Two slotted limit switches must stand beside an actuator's base so that a moving blade passes through them. This part carries the switches; 300 are wanted a year.

Positions are from the base's motor end (x = 0, base toward −x), the base's side face (y = 0, outward positive) and its underside (z = 0).

- Base: side face 96 mm long and 11.5 mm high, M4 threads at x = −6 and −90, z = 4.75. Button heads are 7.6 mm across.
- Switches: centred at x = −34.25 and −73.75. Each has two M3 screws 12.5 mm apart at z = 4.75. The slot lies 2 to 5 mm out from the switch's seat.
- Blade: occupies y = 6 to 8, lower edge at z = 12.5, and travels between the switches.
- Light load, clean dry air.

The blade's middle is at y = 7 and the slot's middle is 3.5 mm from the switch seat, so the seat must stand 3.5 mm from the base. That sets the strip's thickness. It also gives the M3 switch screws more than six pitches of thread, enough for such light parts.

I mill the strip from 6061-T6, 96 mm long and 9.5 mm high, which leaves 3 mm below the blade. Two 4.3 mm holes take the screws into the base.

The seat is flat from edge to edge, with no lips. The blade runs above the strip, so each switch must reach up past the seat's upper edge, and its inner arm fills the first 2 mm out from the seat. A lip 1.5 mm high along that edge would stand in the arm's way. A lower lip of that height would leave the switch's body only 4.75 − 1.5 = 3.25 mm below its screws, and the brief doesn't say how far the body reaches there, so that edge is plain too. The 7.6 mm screw heads lie on the same face, (9.5 − 7.6) / 2 = 0.95 mm inside its edges.

The strip is finished from the seat side, then turned over and faced to thickness. Anodising protects it.

CAD program (build123d, mm):

```python
"""Sensor strip. x and z are as in the brief; y is reversed, so outward from the base is -y."""

from build123d import *

MOUTH = 0.25
CLEAR = {2: 2.2, 2.5: 2.7, 3: 3.4, 4: 4.3, 5: 5.5}
NEAR = (0, -1, 0)
BASE_L = 96
STRIP_H, STRIP_T = 9.5, 3.5
STRIP_SCREW_PITCH = 84
FLAG_X = -54
SENSOR_SPAN, SENSOR_PITCH = 39.5, 12.5  # the edge of the blade (the flag) reaches each switch's middle 2.2 mm before its travel ends
SENSOR_X = [FLAG_X + side * SENSOR_SPAN / 2 for side in (-1, 1)]
STRIP_SCREW_X = [-BASE_L / 2 + side * STRIP_SCREW_PITCH / 2 for side in (-1, 1)]
STRIP_SCREWS = [(x, -STRIP_T, STRIP_H / 2) for x in STRIP_SCREW_X]
SENSOR_HOLES = [(x + side * SENSOR_PITCH / 2, -STRIP_T, STRIP_H / 2) for x in SENSOR_X for side in (-1, 1)]


def at(point, way):
    """A place whose Z axis points the given way."""
    return Plane(origin=point, z_dir=way).location


def holes(points, way):
    """Places on a face that looks the given way."""
    return Locations(*[at(point, way) for point in points])


def block(xs, ys, zs, mode=Mode.ADD):
    """A box between two limits on each axis."""
    with Locations((min(xs), min(ys), min(zs))):
        Box(*(abs(b - a) for a, b in (xs, ys, zs)), align=Align.MIN, mode=mode)


with BuildPart() as strip:
    block((-BASE_L, 0), (-STRIP_T, 0), (0, STRIP_H))  # no lips on the seat: each switch's arm rises past its upper edge
    with holes(STRIP_SCREWS, NEAR):
        Hole(CLEAR[4] / 2)
    with holes(SENSOR_HOLES, NEAR):
        CounterSinkHole(3 / 2, 3 / 2 + MOUTH, counter_sink_angle=90)

result = strip.part
```
